This piece closes the greased gear case behind a fan's warm motor. Datum: the worm wheel's axis and the plane of the case's rim; x runs from crank gear to wheel, y away from the motor. The case spans x -52.4 to 19.1 and y -29.2 to 26, with 2 mm walls that draw in by 0.7 degrees downward; its outer corners are rounded by 5 mm beside the motor, and at the rear by 20 mm on the crank gear's side and 16 mm on the wheel's. Its flange rises above the rim up to y = -27.25. Bosses for 3.5 mm screws are at (-56.4, -5), where the screw also holds a capacitor, and (23.1, -13). The wheel's hub, 14.7 mm across, ends 0.2 mm below the rim and needs an upper bearing. The crank gear, at x = -26.4, has its top 28.5 mm down and mustn't rise. Through the wheel comes a 10 mm spindle with two sprung 3 mm balls, reaching 5.8 mm from its axis. Lifted, the balls lie 4 mm above the rim and must be held from turning. A harness bushing for a 10 x 9 mm hole in 2 mm sheet sits at (-53.4, 23). 200,000 a year.

One moulding does five jobs here, so position matters more than strength. A lip 1.8 mm deep fits inside the case walls with 0.05 mm of clearance at the rim and 0.03 mm at its foot, and centres everything else.

Under the 2 mm plate a ring with a bore of about 15 mm carries the wheel's hub with 0.28 mm of play, enough for the hub to grow beside the warm motor. A finger 28.3 mm long ends 0.2 mm above the crank gear and keeps it down.

On top, a boss that stands 5 mm above the plate surrounds the lifted spindle. Its bore has eight grooves, so the balls find one within a small turn and hold the spindle there. The grooves run out toward the plate and leave a ridge that the balls click over.

Two ears carry the screws and a third the harness bushing, in the 2 mm that it needs. PBT with 30% glass keeps these fits when warm and isn't attacked by grease. The mould opens straight: the core forms lip, ring and finger, the cavity the boss.

The model, in CadQuery:

```python
"""Gear lid. The axes run as in the brief, z up, but the origin lies on the motor's axis: the worm wheel's axis is at x = 18.4, y = 37, and the case's rim at z = 7.5."""

from math import radians, sqrt, tan
import cadquery as cq

CLEAR = {2.2: 2.4, 2.9: 3.2, 3.5: 3.9, 4: 4.5}
RELIEF_D = 10
RELIEF_FLATS = 9
SPRINGS = {  # wire, outside, active coils, free length, fitted length
    "clutch": (0.5, 3, 6, 7.6, 6.4)}  # 8 N
MOTOR_BACK = 7
SHAFT_D = 8
LID_SCREWS = ((-38, 32), (41.5, 24))
HARNESS_EAR = (-35, 60)
WORM_MODULE = 0.6
WHEEL_TEETH = 50
MODULE = 0.8
PINION_TEETH = 12
GEAR_TEETH = 54
GEARS_Y, FLOOR_Z, CASE_TOP, CASE_LEFT, CASE_RIGHT, CASE_BACK, LID_T = 37, -26, 7.5, -34, 37.5, 63, 2
GEAR_FACE = 5
BARREL_D = 10
WHEEL_HUB_D = 15
BALL_D = 3
BALL_Z = 3.5
BALL_GROOVE_R = 1.9
BALL_RIDGE = 0.73
BARREL_TOP = 6.5
KNOB_LIFT = 8
WHEEL_X = SHAFT_D / 2 - WORM_MODULE + WORM_MODULE * WHEEL_TEETH / 2
GEAR_X = WHEEL_X - MODULE * (PINION_TEETH + GEAR_TEETH) / 2


def turned(*corners):
    """A section (r, z), revolved about z."""
    return cq.Workplane("XZ").polyline(corners).close().revolve(360, (0, 0), (0, 1))


def peg(d, z0, z1, draft=0.65):
    """A round boss or hole, d across at z0, that narrows by its draft toward z1."""
    return turned((0, z0), (d / 2, z0), (d / 2 - abs(z1 - z0) * tan(radians(draft)), z1), (0, z1))


def relief_cut(length):
    """The cut-out for a strain relief bushing, from z = 0 down."""
    flats = cq.Workplane("XY").rect(2 * RELIEF_D, RELIEF_FLATS).extrude(-length)
    return cq.Workplane("XY").circle(RELIEF_D / 2).extrude(-length).intersect(flats)


LID_BOSS_TOP = BARREL_TOP + KNOB_LIFT
CLUTCH_END = SPRINGS["clutch"][4] / 2
BALL_X = CLUTCH_END + sqrt((BALL_D / 2) ** 2 - (SPRINGS["clutch"][1] / 2 - SPRINGS["clutch"][0]) ** 2)  # each ball sits in an end coil


def clutch_bore(mouth, seat, ridge, grooves):
    """The spindle's bore, with grooves that the balls sit in at seat. They run out toward ridge, over which the spindle clicks with 5 to 10 N."""
    centre, side = BALL_X + BALL_D / 2 + 0.01 - BALL_GROOVE_R, 1 if ridge > seat else -1
    draft = abs(mouth - seat) * tan(radians(0.6))
    sections = [
        cq.Wire.makeCircle(BALL_GROOVE_R, cq.Vector(centre + out, 0, z), cq.Vector(0, 0, 1))
        for z, out in ((mouth, draft + 0.55), (mouth + side * 1.5, draft), (seat + side * 0.15, 0), (ridge, -BALL_RIDGE - 0.02))  # from the flared mouth to the ridge, over which the balls come in
    ]
    groove = cq.Workplane(obj=cq.Solid.makeLoft(sections, True))
    bore = peg(BARREL_D + 0.2 + 2 * abs(mouth - ridge) * tan(radians(0.55)), mouth, ridge, draft=0.55)
    for i in range(grooves):
        bore = bore.union(groove.rotate((0, 0, 0), (0, 0, 1), i * 360 / grooves))
    return bore


def case_block(inset, front, z, height):
    """The case's outline, from z up."""
    return (
        cq.Workplane("XY", origin=(CASE_LEFT + inset, front + inset, z))
        .box(CASE_RIGHT - CASE_LEFT - 2 * inset, CASE_BACK - front - 2 * inset, height, centered=False)
        .edges("|Z").edges("<Y").fillet(5 - inset)
        .edges("|Z").edges(">Y").edges(">X").fillet(16 - inset)
        .edges("|Z").edges(">Y").edges("<X").fillet(20 - inset)
    )


top = cq.Workplane("XY", origin=(0, 0, CASE_TOP))
lid = (
    case_block(0, MOTOR_BACK + 2.8, CASE_TOP, LID_T)
    .union(top.pushPoints([(x - 2 * x / abs(x), y) for x, y in LID_SCREWS]).slot2D(12, 8).extrude(LID_T))
    .union(top.pushPoints([HARNESS_EAR]).circle(RELIEF_D / 2 + 4).extrude(LID_T))
    .cut(top.pushPoints(LID_SCREWS).circle(CLEAR[3.5] / 2).extrude(LID_T))
    .cut(relief_cut(LID_T).translate((*HARNESS_EAR, CASE_TOP + LID_T)))
)

# a lip centres it in the case
lip = case_block(2.05, MOTOR_BACK + 0.8, CASE_TOP - 1.8, 1.8).cut(
    case_block(3.5, MOTOR_BACK + 0.8, CASE_TOP - 1.8, 1.8))
lid = lid.union(lip)

# the worm wheel's upper bearing
r = WHEEL_HUB_D / 2
bearing = turned((r - 0.02, CASE_TOP), (r + 1.6, CASE_TOP), (r + 1.5, CASE_TOP - 3), (r + 0.02, CASE_TOP - 3))
lid = lid.union(bearing.translate((WHEEL_X, GEARS_Y, 0)))

# with the spindle lifted the balls sit in this boss, and keep it from turning
lid = lid.union(peg(WHEEL_HUB_D + 0.8, CASE_TOP, LID_BOSS_TOP).translate((WHEEL_X, GEARS_Y, 0)))
lid = lid.cut(clutch_bore(LID_BOSS_TOP, BALL_Z + KNOB_LIFT, CASE_TOP, 8).translate((WHEEL_X, GEARS_Y, 0)))

# holds the crank gear down, beside the mark of its gate
lid = lid.union(peg(3.8, CASE_TOP, FLOOR_Z + GEAR_FACE + 0.2).translate((GEAR_X - 5, GEARS_Y, 0)))

result = lid
```
